On top of a servo motor, this box base carries the power receptacle and shelters its leads, under a removable lid and to IP65. From its mounting centre, x rearward, it stands in a bare earth seat 0.3 mm deep, from -19.8 to 20.8 mm and 39.6 mm wide, its corners rounded to 4.1 mm, with M4 threads at (±15.5, ±15.5), a 14 mm lead opening at x = 13 and an earth lug at (-2, 11); a 1 mm flat gasket surrounds the seat. The receptacle faces forward with its axis 43.3 mm up and its shoulder at x = -63; it has a 40 mm spigot 11.8 mm long, pressed in over its first 5 mm and sealed by an O-ring 7 mm behind the shoulder, a 4.8 mm tang below, and a 1.2 mm wire snap ring 9.8 mm behind the shoulder. Contacts are pushed into it from behind after mounting, the top may reach 85 mm, and 3,000 are made a year.

A box with a round neck and walls about 4 mm thick suits die casting in A380, with a slide to core the neck. Seats and joint faces are milled afterwards.

The lid joint slopes at 41.5 degrees. Open, it lets a driver straight down onto all four foot screws and lets the contacts go forward into the receptacle. A level joint would leave a rear wall in their way.

The foot is 40.4 by 39.4 mm and bears metal to metal for earth. A rebate round it sits 0.8 mm above the housing, so the 1 mm gasket is squeezed by a fifth. Windows in the floor let the leads through and clear the earth lug.

The neck is bored to 40 mm, with a keyway for the tang and a 41.2 mm groove for the snap ring. Two bosses take the lid's M4 screws, and two small holes take pins for its gasket.

The part in CadQuery (millimetres):

```python
"""Box base."""

from math import cos, radians, sin, tan
import cadquery as cq

LEAD_IN = 0.5
DIE_STOCK = 0.7
BLEND = 1
PITCH = {2.5: 0.45, 3: 0.5, 4: 0.7, 6: 1, 12: 1.75}
CLEARANCE = {2.5: 2.9, 3: 3.4, 4: 4.5, 6: 6.6}
BOX_SEAT_DEPTH = 0.3
BOX_W = 50.4
BOX_FRONT = -24
BOX_REAR = 24.5
BOX_BROW = -45.5
BOX_TOP = 66
NECK_Z, NECK_D, NECK_END = 43.3, 46, -63
JOINT_X, JOINT_Z, JOINT_ANGLE = -3, 29.2, 41.5
LID_SCREW_Y = 21
BOX_WALL, BOX_FLOOR, BOX_SCREWS, BOX_BOSS_Y = 3.5, 3.2, 15.5, 16.8
WINDOW, EARTH_WINDOW, FOOT, FOOT_CORNER = (-11, 19, 20.4), (-9.5, 5.5, 31.6), (-19.7, 20.7, 39.4), 4  # front, rear, width
GASKET_GAP = 0.8
LID_THREAD = 7.4
GASKET_PIN_XY = (7, 22)
GASKET_PIN_D = 2
GASKET_PIN_DEPTH = 3.5
SOCKET_SEAT_D = 40
SOCKET_SEAT_L = 12
NECK_CORE_D = 35.8
TANG_W, TANG_R, TANG_END = 4.8, 18.5, 18
SNAP_AT = 9.8
SNAP_WIRE = 1.2
SNAP_PLAY, NECK_GROOVE_W = 0.1, 1.5


def slope(angle):
    return tan(radians(angle))


BOX_HOLES = [(x, y) for x in (-BOX_SCREWS, BOX_SCREWS) for y in (-BOX_SCREWS, BOX_SCREWS)]
LID_HOLES = [(0, -LID_SCREW_Y), (0, LID_SCREW_Y)]
GASKET_PINS = [(GASKET_PIN_XY[0], side * GASKET_PIN_XY[1]) for side in (-1, 1)]
JOINT = cq.Plane(origin=(JOINT_X, 0, JOINT_Z),
                 xDir=(cos(radians(JOINT_ANGLE)), 0, -sin(radians(JOINT_ANGLE))),
                 normal=(sin(radians(JOINT_ANGLE)), 0, cos(radians(JOINT_ANGLE))))
NECK = cq.Plane(origin=(NECK_END, 0, NECK_Z), xDir=(0, 1, 0), normal=(1, 0, 0))
# Lies along the neck's axis, with y pointing into the box
NECK_SECTION = cq.Plane(origin=(NECK_END, 0, NECK_Z), xDir=(0, 1, 0), normal=(0, 0, -1))


def outline(points):
    """A sketch through corners (x, y), or (x, y, radius) where they are rounded."""
    sketch = cq.Sketch().face(cq.Wire.makePolygon([cq.Vector(*p[:2]) for p in points], close=True))
    for x, y, radius in [p for p in points if len(p) > 2]:
        sketch = sketch.reset().vertices(cq.selectors.NearestToPointSelector((x, y, 0))).fillet(radius)
    return sketch.reset()


def neck_section(points):
    """The neck's half section through corners (radius, depth), revolved."""
    return cq.Workplane(NECK_SECTION).polyline(points).close().revolve(360, (0, 0, 0), (0, 1, 0))


def oblong(front, rear, width, radius):
    """Corners of a rectangle that lies evenly about the x axis."""
    return [(x, y, radius)
            for x, y in ((front, -width / 2), (rear, -width / 2), (rear, width / 2), (front, width / 2))]


def holes(plane, spots, diameter, depth):
    """Plain holes in the face whose outward normal is the plane's z."""
    return cq.Workplane(plane).pushPoints(spots).circle(diameter / 2).extrude(-depth)


def joint_z(x, raised=0):
    """Height of the slanted joint face, or of a plane that is raised off it."""
    return JOINT_Z - (x - JOINT_X) * slope(JOINT_ANGLE) + raised / cos(radians(JOINT_ANGLE))


def side_view(points):
    """A prism right across the box from the corners (x, z)."""
    return cq.Workplane("XZ", origin=(0, BOX_W, 0)).placeSketch(outline(points)).extrude(2 * BOX_W)


def end_view(half):
    """A prism along the box from the corners (y, z) of one side."""
    points = half + [(-y, z) for y, z in reversed(half)]
    return cq.Workplane("YZ", origin=(-2 * BOX_W, 0, 0)).polyline(points).close().extrude(4 * BOX_W)


def box_room():
    """The inside of the base, as the upper half of the die forms it."""
    floor, sky, draft = GASKET_GAP + BOX_FLOOR, BOX_TOP + 10, slope(1.5)
    front, brow, rear = BOX_FRONT + BOX_WALL, BOX_BROW + BOX_WALL + 0.5, BOX_REAR - BOX_WALL - 0.7
    chin = NECK_Z + BOX_WALL / cos(radians(JOINT_ANGLE))
    half = BOX_W / 2 - BOX_WALL - 1.5
    room = side_view([(front + 0.5, floor, 0.8), (rear, floor, 0.8), (rear + (sky - floor) * draft, sky), (brow - 0.8, sky),
                      (brow, chin - (brow - BOX_BROW) * slope(JOINT_ANGLE), 2),
                      (front - 0.1, chin - (front - BOX_BROW) * slope(JOINT_ANGLE), 3)])
    room = room.intersect(end_view([(half, floor), (half + (sky - floor) * draft, sky)]))
    # Bosses for the lid's screws
    boss = cq.Sketch().rect(15, 8.8).vertices().fillet(2.5).reset()
    for side in (-1, 1):
        room = room.cut(
            cq.Workplane("XY", origin=(JOINT_X - 1, side * (BOX_BOSS_Y + 4), floor))
            .placeSketch(boss)
            .extrude(joint_z(JOINT_X - 9) - floor + 3, taper=1)
        )
    # Window in the floor for the leads and the earth lug
    downward = cq.Plane(origin=(0, 0, floor), xDir=(1, 0, 0), normal=(0, 0, -1))
    for window in (WINDOW, EARTH_WINDOW):
        room = room.union(
            cq.Workplane(downward).placeSketch(outline(oblong(*window, 3))).extrude(floor + DIE_STOCK, taper=3)
        )
    return room


def neck_core():
    """The cored bore of the neck, as the slide forms it, with a keyway below for the receptacle's tang."""
    s, step, core_r = DIE_STOCK, SOCKET_SEAT_L - DIE_STOCK, NECK_CORE_D / 2
    length = BOX_FRONT + BOX_WALL + 1 - NECK_END
    core = neck_section([(0, -s), (SOCKET_SEAT_D / 2 - 0.5, -s), (SOCKET_SEAT_D / 2 - 0.8, step), (core_r, step),
                         (core_r - (length - step) * slope(1.4), length), (0, length)])
    top, bottom = core_r - 3, TANG_R + 0.4
    keyway = (
        cq.Workplane(NECK)
        .workplane(offset=step)
        .center(0, -(top + bottom) / 2)
        .rect(TANG_W + 0.6, bottom - top)
        .extrude(TANG_END + 1 - step, taper=1.4)
    )
    return core.union(keyway)


def box_base_casting():
    """The base as it leaves the die, which parts on the neck's axis and then along the joint."""
    s, draft = DIE_STOCK, slope(0.9)
    foot = -s
    top_x = JOINT_X - (BOX_TOP - joint_z(JOINT_X, s)) / slope(JOINT_ANGLE)
    casting = side_view([(BOX_FRONT + 0.5, foot), (BOX_REAR - 0.2, foot), (BOX_REAR, joint_z(BOX_REAR, s)), (top_x, BOX_TOP),
                         (BOX_BROW + 0.5, BOX_TOP), (BOX_BROW, NECK_Z),
                         (BOX_FRONT, NECK_Z - (BOX_FRONT - BOX_BROW) * slope(JOINT_ANGLE), 1)])
    casting = casting.intersect(end_view([(BOX_W / 2 - (NECK_Z - foot) * draft, foot), (BOX_W / 2, NECK_Z),
                                          (BOX_W / 2 - (BOX_TOP - NECK_Z) * slope(1.1), BOX_TOP)]))
    # Blends down the four upright corners
    casting = (
        casting.edges()
        .filter(lambda e: abs(e.tangentAt(0.5).z) > 0.1 and e.Center().z < joint_z(e.Center().x))
        .fillet(BLEND)
    )
    neck = cq.Workplane(NECK).workplane(offset=-s).circle(NECK_D / 2 - 0.4).extrude(BOX_FRONT - NECK_END + 2)
    above = cq.Workplane(JOINT).workplane(offset=s).box(4 * BOX_W, 2 * BOX_W, BOX_W, centered=(True, True, False))
    return casting.union(neck).cut(above).cut(box_room()).cut(neck_core())


NECK_BORE = [(SOCKET_SEAT_D / 2 + LEAD_IN, 0), (SOCKET_SEAT_D / 2, LEAD_IN), (SOCKET_SEAT_D / 2, SOCKET_SEAT_L)]
NECK_GROOVE_D, NECK_GROOVE_END = SOCKET_SEAT_D + SNAP_WIRE, SNAP_AT + SNAP_WIRE / 2 + SNAP_PLAY

base = box_base_casting()
# The foot stands in the housing's bare seat, and the rebate round it sets the gasket's squeeze
base = base.cut(
    cq.Workplane("XY", origin=(0, 0, GASKET_GAP - 2)).box(2 * BOX_W, 2 * BOX_W, 2, centered=(True, True, False))
)
base = base.union(
    cq.Workplane("XY", origin=(0, 0, -BOX_SEAT_DEPTH))
    .placeSketch(outline(oblong(*FOOT, FOOT_CORNER)))
    .extrude(BOX_SEAT_DEPTH + GASKET_GAP)
)
base = base.cut(box_room())
# Joint face
base = base.cut(cq.Workplane(JOINT).box(4 * BOX_W, 2 * BOX_W, 2, centered=(True, True, False)))
# Seat of the receptacle, and the groove for its snap ring
base = base.cut(neck_section([(0, -2), (NECK_D, -2), (NECK_D, 0), *NECK_BORE, (0, NECK_BORE[-1][1])]))
base = base.cut(
    cq.Workplane(NECK).workplane(offset=NECK_GROOVE_END).circle(NECK_GROOVE_D / 2).extrude(-NECK_GROOVE_W)
)
# Screw holes in the floor
FLOOR = cq.Plane(origin=(0, 0, GASKET_GAP + BOX_FLOOR), xDir=(1, 0, 0), normal=(0, 0, 1))
base = base.cut(holes(FLOOR, BOX_HOLES, CLEARANCE[4], 2 * BOX_FLOOR))
# Blind tapped holes for the lid's screws, and the gasket's pin holes
base = base.cut(holes(JOINT, LID_HOLES, 4, LID_THREAD))
base = base.cut(holes(JOINT, LID_HOLES, 4 - PITCH[4], LID_THREAD + 2 * PITCH[4]))
base = base.cut(holes(JOINT, GASKET_PINS, GASKET_PIN_D, GASKET_PIN_DEPTH))

result = base
```
